Inside a robot's wrist this part brings the flange axis's drive forward through another, hollow shaft. Measured from its rear end, a keyed coupling covers the first 30 mm, a lip seal runs at 36 to 40 mm, a needle bearing without an inner ring at 41 to 53 mm, a keyed mitre gear sits at 401 to 425 mm and a 6004 ball bearing at 425 to 437 mm, all for a 20 mm shaft. The hollow shaft leaves a 21 mm bore as far as 338 mm. It turns at up to 3,000 rpm with 27 N m at peak, in oil at its front end, and 400 are wanted a year.

Needles and a seal running straight on the shaft call for a hard, ground surface, and the 21 mm bore leaves no room for shoulders along most of the length. Hardened and ground 20 mm shafting has both qualities as bought, so I saw it to 436.5 mm and add only what the hubs need. Even on the 16.5 mm that a keyseat leaves, 27 N m brings only about 31 MPa of torsion.

Two 6 by 16 mm keyseats, 3.5 mm deep, drive coupling and gear. At peak a key's flank sees 2,700 N over about 10 by 2.5 mm, near 110 MPa. A circlip just behind the gear takes the place of a shoulder. An M8 thread in the front end, with a washer, draws bearing and gear back against it; the shaft stops 0.5 mm short of the bearing's face so that the washer really clamps. Its screw is set with locking compound and tightened to 6 N m only, which pulls about 4 kN: at full torque an M8 of class 10.9 pulls some 25 kN, and the circlip bears about 17 kN at best, less against a chamfered bore.

The rear end tapers by 0.9 mm over 2 mm, to lead it through seal and needles without damage. The rear keyseat has to pass the seal's lip too, and its edges could cut it: they are stoned smooth, and a plastic slip fills the seat flush until the shaft is through.

The model, in CadQuery:

```python
"""Centre shaft. The needle bearing and the seal in the hollow shaft run on its hard skin."""

import cadquery as cq

EXTENSION = 400
FOREARM = 1100 + EXTENSION  # from the robot's elbow axis to the wrist centre
PITCH = {8: 1.25}
KEY_W, KEY_L, KEY_DEEP = 6, 16, 3.5  # DIN 6885 A 6 x 6 x 16, on every wrist shaft
CLIPS = {20: (19, 1.2)}  # DIN 471, by shaft: groove and thickness
SHAFT_D = 20
B6004 = (20, 42, 12)
LAY_X = {"A6": -225}  # apex of this shaft's mitre gear, from the wrist centre
BEVEL_TOE = 21
BEVEL_BACK = 45

BEVEL_KEY = (BEVEL_TOE + BEVEL_BACK) / 2
MUFF, MUFF_X = (36, 60), 895  # the keyed coupling's diameter and length, and its middle from the elbow axis, where this shaft begins
CENTRE_APEX = FOREARM + LAY_X["A6"] - MUFF_X
CENTRE_L = CENTRE_APEX + BEVEL_BACK + B6004[2] - 0.5
CENTRE_CLIP = CENTRE_APEX + BEVEL_TOE - CLIPS[SHAFT_D][1]
CENTRE_KEYS = (MUFF[1] / 4, CENTRE_APEX + BEVEL_KEY)

# the shaft, with its lead-in and the groove for the circlip
r = SHAFT_D / 2
floor, thick = CLIPS[SHAFT_D]
groove_z0, groove_z1 = CENTRE_CLIP - 0.05, CENTRE_CLIP + thick + 0.05
profile = [
    (0, 0),
    (r - 0.45, 0),
    (r, 2),
    (r, groove_z0),
    (floor / 2, groove_z0),
    (floor / 2, groove_z1),
    (r, groove_z1),
    (r, CENTRE_L),
    (0, CENTRE_L),
]
piece = cq.Workplane("XZ").polyline(profile).close().revolve(360, (0, 0), (0, 1))

# keyseats on the +x side, cut from their floor outwards
keyseats = (
    cq.Workplane(cq.Plane(origin=(r - KEY_DEEP, 0, 0), xDir=(0, 0, 1), normal=(1, 0, 0)))
    .pushPoints([(z, 0) for z in CENTRE_KEYS])
    .slot2D(KEY_L, KEY_W)
    .extrude(KEY_DEEP + 1)
)

# end screw: the thread, and the drill that goes before the tap
tap_d, tap_depth = 8, 17
drill_d = round(tap_d - PITCH[tap_d] + 0.01, 1)
drill_depth = tap_depth + 2 * PITCH[tap_d]
end_screw = (
    cq.Workplane("XZ", origin=(0, 0, CENTRE_L))
    .polyline([
        (0, 0),
        (tap_d / 2, 0),
        (tap_d / 2, -tap_depth),
        (drill_d / 2, -tap_depth),
        (drill_d / 2, -drill_depth),
        (0, -drill_depth - 0.3 * drill_d),
    ])
    .close()
    .revolve(360, (0, 0), (0, 1))
)

result = piece.cut(keyseats).cut(end_screw)
```
